This part is the top of a vacuum machine's welded base and carries its chamber. Origin: middle of the front edge; x right, y rearward, in mm.
- Frame under it: 1280 x 1300 outside, 75 tube, with front-to-rear joists centred at x -200 and 400.
- Two chamber feet, 730 x 140, centred at (100, 130) and (100, 1120), each with M12 bolts at x -130 and 330. They bring up to about 1060 kg, an estimate.
- Door column, 76 across, at (-598, 140), with an M20 bolt from below.
- Pump line at (-470, 700): its 55 flange is lowered through; its collar has M6 screws at y 644 and 756.
- Cable grommets for 60 holes in 6 plate: (-500, 260), (-490, 560), (-310, 1140).
- M22 water unions: (-535, 410), (-510, 440).
- Service panel: M6 screws at y 1215, x -460, -300, -140.
- Cable mast, 75 square, at (-530, 840).
- Ten a year.

The deck has to close the frame and give each fitting its place. It is S235 plate, laser-cut to the frame's outline of 1280 x 1300 mm, so that it can be welded to the tubes and painted with them.

The grommets ask for 6 mm, and that thickness also gives an M6 thread six turns. It is enough under 1060 kg because each chamber foot reaches from x -265 to 465 and so lies across both joists. The plate between them doesn't have to carry the weight in bending. The foot bolts stand 32.5 mm from the joists' sides, which leaves room for their nuts.

Collar and service panel screw into threads in the plate, so they need no nuts below. The 60 mm hole for the pump line lets its 55 mm flange through with 2.5 mm all round. A further 60 mm hole lies under the mast.

The model, in FreeCAD:

```python
"""Deck."""

import math
import FreeCAD as App
import Part
from FreeCAD import Vector


def polar(r, angle):
    return r * math.cos(math.radians(angle)), r * math.sin(math.radians(angle))


def circle_of(d, n, start=0, about=(0, 0)):
    return [(about[0] + u, about[1] + v) for u, v in (polar(d / 2, start + 360 * k / n) for k in range(n))]


SIDES = (-1, 1)
CLEAR = {3: 3.4, 4: 4.5, 5: 5.5, 6: 6.6, 8: 9, 10: 11, 12: 14, 20: 22}
BASE_W = 1280
BASE_D = 1300
AXIS_X = 100
DECK_T = 6
RISER_X, RISER_Y, RISER_PCD = -470, 700, 112  # roughing line, over the pump's inlet
MAST_X = -530
MAST_Y = 840
SOLE_YS, SOLE_BOLT_X = (130, 1120), 230
HINGE_X, HINGE_Y = -598, 140  # axis of the chamber door
DECK_HOLE_D, DECK_HOLES = 60, [(-500, 260), (-490, 560), (-310, 1140)]  # for cables and hoses
WATER_UNIONS, UNION_HOLE = [(-535, 410), (-510, 440)], 22.5  # through the deck
UTILITY_X = -300
UTILITY_Y = 1240
UTILITY_SCREWS = [(UTILITY_X + u, UTILITY_Y - 25) for u in (-160, 0, 160)]
SOLE_BOLTS = [(AXIS_X + s * SOLE_BOLT_X, y) for y in SOLE_YS for s in SIDES]


def rods(d, a, b, at):
    return [Part.makeCylinder(d / 2, b - a, Vector(x, y, a)) for x, y in at]


deck = Part.makeBox(BASE_W, BASE_D, DECK_T, Vector(-BASE_W / 2, 0, 0))
holes = rods(CLEAR[12], 0, DECK_T, SOLE_BOLTS)
holes += rods(CLEAR[20], 0, DECK_T, [(HINGE_X, HINGE_Y)])
holes += rods(DECK_HOLE_D, 0, DECK_T, [(RISER_X, RISER_Y), *DECK_HOLES, (MAST_X, MAST_Y)])
holes += rods(UNION_HOLE, 0, DECK_T, WATER_UNIONS)
holes += rods(6, 0, DECK_T, UTILITY_SCREWS + circle_of(RISER_PCD, 2, 90, (RISER_X, RISER_Y)))

result = deck.cut(holes)
Part.show(result)
```
